This is the back half of a robot's torso cover, white, indoors, taken off for service. Datum: the middle of the shoulder axis; y to the rear, z up, in mm.

Steel behind it offers M4 threads at (±55, 51, 56) and (±36, -46, -94). The front half meets it in a plane through the axis down to z -47; below that the joint runs forward, to y -44 at z -147 and y -84 at z -210. From z -147 up, the two skins must line up. The arms start at x ±158, on round shoulders 96 across that end at x ±157. A neck collar 75 across rises on the centreline.

A stop button with a 30 mm head stands at z 38, with two 12.7 mm guide sleeves at (±22, z 28). A silver shield covers the area round them, 178 wide, from z -149 to 100. It is 2.4 thick, lies 4.5 below the skin and has 2.9 mm tapping screws at (±26, z 4). 600 a year.

A large, lightly loaded cover with a double curve and a painted finish suits injection moulded ABS, here with 2.5 mm walls. Above a crease that falls from the shield's top corners to z 76 at the joint, the skin stands 0.8 mm proud, as it does on the front half, and the wall is 3.3 mm.

The shield lies 4.5 mm deep and is 2.4 mm thick, so the cover has a recess whose floor is 7 mm under the skin. The wall steps inwards with it and stays 2.5 mm thick, which avoids sink marks. Two small bosses behind the floor take the shield's screws. One 34 mm hole clears the button's head, and a slot across it clears the guide sleeves.

Four sunk bosses reach in to the steel's threads, so each screw clamps plastic against metal. The lower pair lies ahead of the joint, so those bosses run on past it.

Along the upper joint a thin tongue reaches 3 mm past the middle of the 0.8 mm gap, and so 2.6 mm into the front half. It lines the two skins up. The shoulders are blended in with a 14 mm radius and stay open at their ends for the arms' shafts.

The model, in build123d:

```python
"""Torso rear. The origin lies on the floor; the brief's datum, the middle of the shoulder axis, is at (0, 56, 1122)."""

import math
from bisect import bisect
from collections import namedtuple
from functools import cache
from itertools import accumulate
from build123d import *

WALL = 2.5
SEAM = 0.4
DRAFT = 1.0
PLATE = 4.76
CLEAR = {3: 3.4, 4: 4.5, 5: 5.5, 6: 6.6}  # clearance holes
PILOT = 2.3
PILOT_DEEP = 12
BOSS = 5.8
LAP, TONGUE, REBATE = 3, (1.25, 2.3), 1.1  # lapped seams: their reach; the tongue's faces and the rebate, under the skin
COLUMN = 50.8
COLUMN_Y = -20
AXIS_Y, SHOULDER_Z, STUB_D, STUB_X, STUB_BLEND = 56, 1122, 96, 157, 14
TORSO = [(825, 80, -132, -30, 2.5, -82), (870, 90, -148, 10, 2.5, -56), (912, 98, -151, 47, 2.5, -28), (975, 110, -144, 77, (2.5, 2.6), 12), (1040, 124, -130, 107, (2.5, 2.9), 47),
         (1075, 130, -121, 120, (2.5, 3.0), AXIS_Y), (1122, 136, -108, 132, (2.5, 3.1), AXIS_Y), (1175, 134, -88, 138, (2.5, 3.2), AXIS_Y), (1284, 124, -66, 136, (2.5, 3.2), AXIS_Y)]
TORSO_ENDS = dict(end=66)
TAIL = [(-130, 962), (-60, 930), (0, 912), (60, 930), (130, 962)]
SHIELD, SHIELD_TOP = [(0, 1295), (72, 1272), (89, 1218), (86, 1160), (77, 1100), (60, 1035), (41, 993), (0, 973)], 1222  # its outline, which is cut off straight
YOKE, YOKE_STEP = [(-150, 1204), (AXIS_Y, 1198), (112, 1218), (160, 1220)], 0.8  # a crease that falls from the shield's corners toward the shoulders
SHIELD_SUNK = 4.5
STOP_Z = 1160
STOP_HOLE = 34
GUIDES = [(s * 22, 1150) for s in (1, -1)]
GUIDE_D = 12.7
LAP_FROM = 975
SHIELD_SCREWS = [(s * 26, 127.3, 1126) for s in (1, -1)]  # where their heads bear, in the shield
REAR_LIP_Y, WEB_Y = 107, COLUMN_Y + COLUMN / 2
REAR_SCREWS = [(55, REAR_LIP_Y, 1178), (36, WEB_Y + PLATE, 1028)]
NECK_Z = 1213
COLLAR_D = 75
UP = (0, 0, 1)
FRONT = (0, -1, 0)
REAR = (0, 1, 0)
SIDES = (1, -1)


def tan(degrees):
    return math.tan(math.radians(degrees))


def section(x, y0, y1, z0, z1, n, mid, slope):
    """The outline across X at x: y0 to y1 wide at height mid, z0 to z1 high. n: 2 an ellipse, 3 full; (above, below). Both halves lean in from mid by slope."""
    y, half, edges = (y0 + y1) / 2, (y1 - y0) / 2, []
    for high, power in zip((z1 - mid, z0 - mid), n):
        lean = min(slope * abs(high), 0.6 * half)
        turns = [k * math.pi / 400 for k in range(401)]
        rise = [abs(math.sin(t)) ** (2 / power) if 0 < k < 400 else 0 for k, t in enumerate(turns)]
        fine = [(y + (half - lean * r) * math.copysign(abs(math.cos(t)) ** (2 / power), math.cos(t)), mid + high * r) for t, r in zip(turns, rise)]
        run = [0, *accumulate(math.dist(a, b) for a, b in zip(fine, fine[1:]))]
        spots = [(bisect(run, s := run[-1] * k / 12) - 1, s) for k in range(1, 12)]
        points = [fine[0], *([a + (b - a) * (s - run[i]) / (run[i + 1] - run[i]) for a, b in zip(fine[i], fine[i + 1])] for i, s in spots), fine[-1]]
        ways = [Vector(0, -lean, way * high).normalized() * (run[-1] / 12) for way in (1, -1)]
        edges.append(Edge.make_spline([Vector(x, *p) for p in points], ways, parameters=list(range(13)), scale=False))
    return Wire(edges)


def domed(row, depth):
    """Rows that close an end over depth."""
    x, y0, y1, z0, z1, n, mid = row
    return [(x + depth * (1 - math.sqrt(1 - f * f)), y0 * f, y1 * f, mid + (z0 - mid) * f, mid + (z1 - mid) * f, n, mid) for f in (0.12, 0.2, 0.3, 0.4, 0.5, 0.6, 0.7, 0.8, 0.87, 0.93, 0.97, 0.99, 1)]


def even(rows):
    """Rows at even steps, on curves that pass through the given ones and never overshoot them."""
    flat = [(*r[:5], *(r[5] if isinstance(r[5], tuple) else (r[5], r[5])), r[6]) for r in rows]
    steps = [math.hypot(b[0] - a[0], max(abs(v - u) for u, v in zip(a[1:5], b[1:5]))) for a, b in zip(flat, flat[1:])]
    rates = [[(v - u) / h for u, v in zip(a, b)] for a, b, h in zip(flat, flat[1:], steps)]
    slopes = [rates[0], *([2 * p * q / (p + q) if p * q > 0 else 0 for p, q in zip(a, b)] for a, b in zip(rates, rates[1:])), rates[-1]]
    out, count = [], min(max(round(sum(steps) / 15), 8), 28)
    for i in range(count):
        s, k = i * sum(steps) / (count - 1), 0
        while k < len(steps) - 1 and s > steps[k]:
            s, k = s - steps[k], k + 1
        t, h = s / steps[k], steps[k]
        r = [(1 + 2 * t) * (1 - t) ** 2 * a + t * (1 - t) ** 2 * h * p + t * t * (3 - 2 * t) * b + t * t * (t - 1) * h * q for a, b, p, q in zip(flat[k], flat[k + 1], slopes[k], slopes[k + 1])]
        out.append((*r[:5], (r[5], r[6]), r[7]))
    return out


def laid(rows, depth=0.0, start=None, end=None):
    """Even rows, sunk by depth under the skin; start and end: the depths of the domes that close them."""
    rows = [(x, -half, half, z0, z1, n, mid) for x, half, z0, z1, n, mid in rows]
    if start:
        rows = domed(rows[0], start) + rows[1:]
    if end:
        rows = rows[:-1] + domed(rows[-1], -end)[::-1]
    rows, out = even(rows), []
    for k, row in enumerate(rows):
        a, b = rows[max(k - 1, 0)], rows[min(k + 1, len(rows) - 1)]
        leans = [math.atan2((b[i] - a[i]) * way, b[0] - a[0]) for i, way in ((2, 1), (3, -1), (4, 1))]
        shift = depth * sum(map(math.sin, (leans[0], *leans))) / 4
        half, low, high = ((depth - shift * math.sin(lean)) / math.cos(lean) for lean in leans)
        out.append((row[0] + shift, row[1] + half, row[2] - half, row[3] + low, row[4] - high, *row[5:]))
    return out


def body(rows, depth=0.0, draft=1.5, on=Plane.XY, **ends):
    """A smooth solid along X through rows (x, half width, z0, z1, fullness, seam); with depth, what lies so far under its skin."""
    skin = laid(rows, **ends)
    near = [(skin[max(k - 1, 0)], skin[min(k + 1, len(skin) - 1)]) for k in range(len(skin))]
    steep = [min(math.hypot(1, (b[2] - a[2]) / (b[0] - a[0])), 4) for a, b in near]
    return Solid.make_loft([on * section(*r, tan(draft) * s) for r, s in zip(laid(rows, depth, **ends), steep)])


def side_of(rows, side, on=Plane.XY, gap=SEAM, **ends):
    """All that lies on one side of a body's seam."""
    line = [Vector(r[0], -400, r[6] + gap * side) for r in laid(rows, **ends)]
    a, b, out = line[0], line[-1], Vector(100, 0, 0)
    seam = Edge.make_spline(line) if max(p.Z for p in line) - min(p.Z for p in line) > 1e-6 else Edge.make_line(a, b)
    corners = [b, b + out, Vector(b.X + 100, -400, b.Z + side * 500), Vector(a.X - 100, -400, b.Z + side * 500), a - out, a]
    return Solid.extrude(on * Face(Wire([seam, *(Edge.make_line(p, q) for p, q in zip(corners, corners[1:]))])), on.y_dir * 800)


def standing(rows):
    return [(z, half, -rear, -front, n, -seam) for z, half, front, rear, n, seam in rows]


UPRIGHT = Plane((0, 0, 0), x_dir=UP, z_dir=FRONT)


@cache
def torso_body(depth=0.0):
    return body(standing(TORSO), depth, on=UPRIGHT, **TORSO_ENDS)


def at(point, way=UP, across=None):
    """A place whose z points along way."""
    return Location(Plane(point, x_dir=across, z_dir=way))


def pin(point, way, d, length, draft=0.0):
    """A round post from point along way, which widens by its draft."""
    on = Plane(point, z_dir=way)
    return Solid.make_cone(d / 2, d / 2 + length * tan(draft), length, on) if draft else Solid.make_cylinder(d / 2, length, on)


def slab(x0, x1, y0, y1, z0, z1):
    return Solid.make_box(x1 - x0, y1 - y0, z1 - z0, Plane((x0, y0, z0)))


def both(points, axis=0):
    """Half an outline and its mirror image."""
    return [*points, *((-a, b) if axis == 0 else (a, -b) for a, b in points[-2:0:-1])]


def loop(points, grow=0.0):
    """A smooth closed outline through points, moved out by grow."""
    turn = math.copysign(1, sum(a[0] * b[1] - a[1] * b[0] for a, b in zip(points, points[1:] + points[:1])))
    line = Edge.make_spline([Vector(*p) for p in points], periodic=True)
    steps = [line.param_at_point(Vector(*p)) if k else 0 for k, p in enumerate(points)]
    return Wire([Edge.make_spline([Vector(*p) + (line % u).cross(Vector(UP)) * grow * turn for p, u in zip(points, steps)], periodic=True)])


def cornered(corners, grow=0.0):
    """An outline through corners (x, y, radius), moved out by grow."""
    face = Face(Wire.make_polygon([c[:2] for c in corners]))
    for x, y, radius in corners:
        if radius:
            face = face.fillet_2d(radius, [face.vertices().sort_by_distance((x, y, 0))[0]])
    return face.outer_wire().offset_2d(grow) if grow else face.outer_wire()


def oblong(across, along, radius, x=0, y=0, grow=0.0):
    return cornered([(x + i * (across / 2 + grow), y + k * (along / 2 + grow), radius + grow) for i, k in ((-1, -1), (1, -1), (1, 1), (-1, 1))])


def prism(outline, on, start, end, grow=0.0, draft=0.0):
    """outline(grow) drawn on a plane from start to end along its normal; it widens toward the end by its draft."""
    first = on.offset(start) * outline(grow)
    if not draft:
        return Solid.extrude(Face(first), on.z_dir * (end - start))
    return Solid.make_loft([first, on.offset(end) * outline(grow + abs(end - start) * tan(draft))], ruled=True)


def well(seat, way, d, length=110, hole=None):
    """A sunk boss for a screw of size d that stands on seat: its counterbore and hole, and its outside."""
    seat, way, bore = Vector(seat), Vector(way), 2 * d + 1.5
    return [pin(seat + way * WALL, way, bore, length, 0.6), pin(seat - way, way, hole or CLEAR[d], WALL + 2)], pin(seat, way, bore + 3.6, length, 0.6)


Moulding = namedtuple("Moulding", "skin room side slides", defaults=[()])  # what the cavity leaves, what the core takes, the cavity's side of the parting, side cores


def lap(form, rows, ends, above=0):
    """The tongue on an upright body's rear shell, and the rebate for it in the front shell."""
    seam = max((edge for edge in form.edges() if edge.center().X > 0), key=lambda edge: edge.bounding_box().size.Z)
    points = sorted(((p.X, p.Z) for p in (seam @ (k / 60) for k in range(61))), key=lambda p: p[1])
    outline = both([(0, points[0][1]), *points[1:-1], (0, points[-1][1])])
    under = lambda depth: prism(lambda g: loop(outline, g), FACING, -AXIS_Y - 10, 100, -depth)
    past = lambda reach, low: side_of(standing(rows), -1, UPRIGHT, -reach, **ends) & slab(-200, 200, -200, 200, low, 1600)
    return (under(TONGUE[0]) - under(TONGUE[1])) & past(LAP, above), under(REBATE) & past(LAP + SEAM, above - 1)


FACING = Plane.XZ  # x across, y up, normal to the front
LEFT = Plane.YZ  # x to the rear, y up, normal to the robot's left


@cache
def shouldered(depth=0.0):
    """The torso with its shoulder stubs blended in."""
    with BuildPart() as part:
        add(torso_body(depth))
        with Locations(at((0, AXIS_Y, SHOULDER_Z), (1, 0, 0), FRONT)):
            Cylinder(STUB_D / 2 - depth, 2 * (STUB_X + 3 + depth))
        fillet(part.edges(Select.NEW), STUB_BLEND + depth)
    return part.part


@cache
def yoke():
    over = Wire.make_polygon([*YOKE, (YOKE[-1][0], 1400), (YOKE[0][0], 1400)])
    return torso_body(-YOKE_STEP) & prism(lambda g: over, LEFT, -200, 200)


@cache
def torso_lap():
    return lap(torso_body(), TORSO, TORSO_ENDS, LAP_FROM)


def torso_half(side, wall, wells):
    """Skin and room of the front (1) or rear (-1) shell, with neck hole and sunk bosses."""
    with BuildPart() as skin:
        add([shouldered(), yoke()])
        add([cut for cuts, _ in wells for cut in cuts], mode=Mode.SUBTRACT)
    with BuildPart() as room:
        add(shouldered(wall))
        add(pin((0, AXIS_Y, NECK_Z + 40), UP, COLLAR_D + 2, 50))
        add([Pos(s * STUB_X, AXIS_Y, SHOULDER_Z) * Rot(0, 0, -s * side * DRAFT) * slab(*sorted((0, s * 10)), -52, 52, -52, 52) for s in SIDES])
        add([outside for _, outside in wells], mode=Mode.SUBTRACT)
    return skin.part, room.part, side_of(standing(TORSO), side, UPRIGHT, **TORSO_ENDS)


def shield_patch(grow=0.0):
    under_top = Pos(0, 120, SHIELD_TOP + grow) * Rot(DRAFT, 0, 0) * slab(-200, 200, -100, 100, -400, 0)
    return prism(lambda g: loop(both(SHIELD), g), FACING, -50, -150, grow, DRAFT) & under_top


def stop_opening():
    """For the button's head and the two guide sleeves."""
    x, z = GUIDES[0]
    slot = lambda g: oblong(2 * x + GUIDE_D + 1, GUIDE_D + 1, GUIDE_D / 2, 0, z, g)
    return [pin((0, 115, STOP_Z), REAR, STOP_HOLE, 30, DRAFT), prism(slot, FACING, -115, -145, draft=DRAFT)]


@cache
def torso_rear():
    floor = SHIELD_SUNK + WALL
    outer, inner, side = torso_half(-1, WALL, [well((s * x, y, z), REAR, 4) for x, y, z in REAR_SCREWS for s in SIDES])
    with BuildPart() as skin:
        add(outer)
        add(shield_patch() - torso_body(floor), mode=Mode.SUBTRACT)
        add(stop_opening(), mode=Mode.SUBTRACT)
        add([pin(seat, FRONT, PILOT, PILOT_DEEP - 2) for seat in SHIELD_SCREWS], mode=Mode.SUBTRACT)
    with BuildPart() as room:
        add(inner)
        add(shield_patch(WALL) - torso_body(floor + WALL), mode=Mode.SUBTRACT)
        add([pin((x, y - PILOT_DEEP, z), REAR, BOSS, PILOT_DEEP, DRAFT) for x, y, z in SHIELD_SCREWS], mode=Mode.SUBTRACT)
        with BuildSketch(FACING.offset(-50)) as below:
            with BuildLine():
                Spline(*TAIL)
                Polyline(TAIL[-1], (TAIL[-1][0], 740), (TAIL[0][0], 740), TAIL[0])
            make_face()
        add(Solid.extrude(below.sketch.face().moved(Pos(0, 30, -3)), (0, -190, 19)))
    x, y, z = REAR_SCREWS[1]
    return Moulding(skin.part, room.part, side + torso_lap()[0] + [pin((s * x, y - 2, z), REAR, 20, 45) for s in SIDES])  # the lower bosses cross the seam


moulding = torso_rear()

with BuildPart() as part:
    add(moulding.skin)
    add(moulding.side, mode=Mode.INTERSECT)
    add(moulding.room, mode=Mode.SUBTRACT)
    for slide in moulding.slides:
        add(slide, mode=Mode.SUBTRACT)

result = part.part
```
